Design the clockwise propeller, seen from above, of a 54 g toy with four rotors 95 mm apart. It fits a 3.4 mm round post that rises 8.7 mm from a gear's top face, the datum. The post's top 4 mm has two flats 2.8 mm apart, and its end takes a 1.4 × 4 mm tapping screw with a 2.7 mm head. A guard stands outside a radius of 48 mm and reaches 9.7 mm up, and its spokes pass below the blades, 5 mm up at radius 43 mm; the toy's back is 5.7 mm up at 43 mm from the axis. Each rotor lifts 0.13 N at about 6,300 rpm in hover and 0.29 N at 9,300 rpm, with 2.5 mN m of torque. Blades strike furniture and fingers. The yearly need is 400,000.

A wide disc needs less power in hover, so two blades sweep 86 mm, which leaves 9 mm to the next rotor and 5 mm to the guard.

The blades are set at 17 to 19°, leading edge high. In plan they are about 13.5 mm wide near the hub and under 9 mm at the tip. They are about 0.85 mm thick with blunt edges of about 0.6 mm and rounded tips, for the sake of fingers. PP bends on impact. At 9,300 rpm the tip runs at 42 m/s, and the pull at the root of a plain blade is ½ × 900 × 42² = 0.8 MPa, which is small.

The 5.3 mm hub slips over the post with 0.06 mm of play a side. Flats inside it carry the torque, so the screw only holds the propeller down, through a 1 mm floor. Its head sits in a 3 mm recess. A lead-in at the hub's mouth guides it onto the post.

CAD program (CadQuery, mm):

```python
"""The clockwise propeller, about the rotor's axis. The gear's top face, the brief's datum, lies at z = 32.1."""

import math
import cadquery as cq

GEAR_Z, GEAR_FACE = 30.3, 1.8
STEM_D, STEM_FLATS, STEM_PLAY, STEM_FLAT_Z, STEM_TOP = 3.4, 2.8, 0.06, 36.8, 40.8  # carries the propeller
CLEAR_D = 1.6
BLADE_ROWS = [
    (0, -4.6, 43.2, 4.6, 43.2, 0.2, 1.2),
    (5, -4.6, 43.7, 6.4, 41.6, 0.6, 1.1),
    (11, -4.6, 43.9, 10.2, 38.8, 1.1, 0.9),
    (20, -4.6, 43.9, 8.7, 39.4, 1, 0.85),
    (32, -4.5, 43.9, 6.8, 40.3, 0.8, 0.85),
    (44, -4.4, 43.8, 5.1, 40.9, 0.6, 0.85),
]
BLADE_R, BLADE_LEAD, BLADE_EDGE = 42.8, 4.1, 0.55
BLADE_TRAIL = ((3.8, 4.1), (10.8, 9.6), (BLADE_R, 4.8))
TIP_ROUND = (4.5, 1.2)  # at the leading and the trailing edge
HUB_D, HUB_Z, HUB_TOP, RECESS_D, HUB_SEAT = 5.3, GEAR_Z + GEAR_FACE + 0.1, 46, 3, 41.8


def turned(profile):
    """A round boss or hole about the rotor's axis, from its (radius, z) corners."""
    return (
        cq.Workplane("XZ")
        .polyline([(0, profile[0][1]), *profile, (0, profile[-1][1])])
        .close()
        .revolve(360, (0, 0, 0), (0, 1, 0))
        .rotate((0, 0, 0), (0, 0, 1), 77)
    )


def faired(rows, ghosts, steps=3):
    """Rows at finer steps on a cubic spline through the given ones; ghosts(rows) adds one row before and one after."""
    poles = rows
    for _ in range(40):
        g = ghosts(poles)
        poles = [tuple(b + v - (a + 4 * b + c) / 6 for v, a, b, c in zip(row, *g[k:k + 3])) for k, row in enumerate(rows)]
    g, fine = ghosts(poles), []
    for i in range(steps * (len(rows) - 1) + 1):
        k = min(i // steps, len(rows) - 2)
        t = i / steps - k
        weights = ((1 - t) ** 3 / 6, t ** 3 / 2 - t * t + 2 / 3, (-t ** 3 + t * t + t) / 2 + 1 / 6, t ** 3 / 6)
        fine.append([sum(w * v for w, v in zip(weights, column)) for column in zip(*g[k:k + 4])])
    return fine


def blade_stations():
    """The sections of both blades, from tip to tip."""
    rows = [(-x, -y1, z1, -y0, z0, camber, t) for x, y0, z0, y1, z1, camber, t in BLADE_ROWS[:0:-1]] + BLADE_ROWS
    onward = lambda a, b: tuple(2 * u - v for u, v in zip(a, b))
    return faired(rows, lambda r: [onward(r[0], r[1]), *r, onward(r[-1], r[-2])])


def hub_recess():
    """The screw's recess and hole in a propeller's hub."""
    return turned([(CLEAR_D / 2, STEM_TOP), (CLEAR_D / 2, HUB_SEAT), (RECESS_D / 2 - 0.05, HUB_SEAT), (RECESS_D / 2, HUB_TOP - 0.2), (RECESS_D / 2 + 0.2, HUB_TOP)])


def stem(play=0):
    """The gear's stem, whose two flats drive the propeller; with play, the hub's socket."""
    root, r = GEAR_Z + GEAR_FACE, STEM_D / 2 + play
    post = turned([(r + 0.04, root), (r - 0.04, STEM_TOP - 0.25), (r - 0.25, STEM_TOP)])
    flats = (
        cq.Workplane("XY", origin=(0, 0, STEM_TOP))
        .pushPoints([(0, s * (STEM_FLATS / 2 + play + 1)) for s in (1, -1)])
        .rect(5, 2.06)
        .extrude(STEM_FLAT_Z + 4 * play - STEM_TOP, taper=0.6)
    )
    return post.cut(flats)


sections = []
for x, y0, z0, y1, z1, camber, t in blade_stations():
    y, z, e = (y0 + y1) / 2, (z0 + z1) / 2 + 2 * camber, BLADE_EDGE / 2
    sections.append(
        cq.Workplane("YZ", origin=(x, 0, 0))
        .moveTo(y0, z0 - e)
        .bezier([(y, z - (t - e)), (y1, z1 - e)], includeCurrent=True)
        .lineTo(y1, z1 + e)
        .bezier([(y, z + (t - e)), (y0, z0 + e)], includeCurrent=True)
        .close()
        .val()
    )
blades = cq.Workplane(obj=cq.Solid.makeLoft(sections))

blade = [(BLADE_R - 1.2, 0.3 - BLADE_LEAD), BLADE_TRAIL[2], BLADE_TRAIL[1], BLADE_TRAIL[0]]
plan = (
    cq.Workplane("XY", origin=(0, 0, HUB_Z))
    .polyline(blade + [(-x, -y) for x, y in blade])
    .close()
    .extrude(HUB_TOP - HUB_Z)
)
for (x, y), radius in zip(blade, (*TIP_ROUND, 1.5, 3)):
    corners = [
        e for e in plan.edges("|Z").vals()
        if math.hypot(abs(e.Center().x) - x, e.Center().y * math.copysign(1, e.Center().x) - y) < 0.01
    ]
    plan = plan.newObject(corners).fillet(radius)

r, waist = HUB_D / 2, BLADE_ROWS[0][2]
hub = (
    cq.Workplane("XZ")
    .moveTo(r + 0.7, waist + 0.3)
    .lineTo(r, waist - 0.9)
    .lineTo(r - 0.1, HUB_Z)
    .lineTo(0, HUB_Z)
    .lineTo(0, HUB_TOP)
    .lineTo(r - 0.1, HUB_TOP)
    .lineTo(r - 0.05, HUB_TOP - 1)
    .tangentArcPoint((r + 0.7, waist + 0.3), relative=False)
    .close()
    .revolve(360, (0, 0, 0), (0, 1, 0))
    .faces(">Z")
    .edges()
    .fillet(0.4)
)

result = (
    blades.intersect(plan)
    .union(hub)
    .cut(hub_recess())
    .cut(stem(STEM_PLAY))
    .cut(turned([(STEM_D / 2 + 0.35, HUB_Z), (STEM_D / 2, HUB_Z + 0.4)]))
)
```
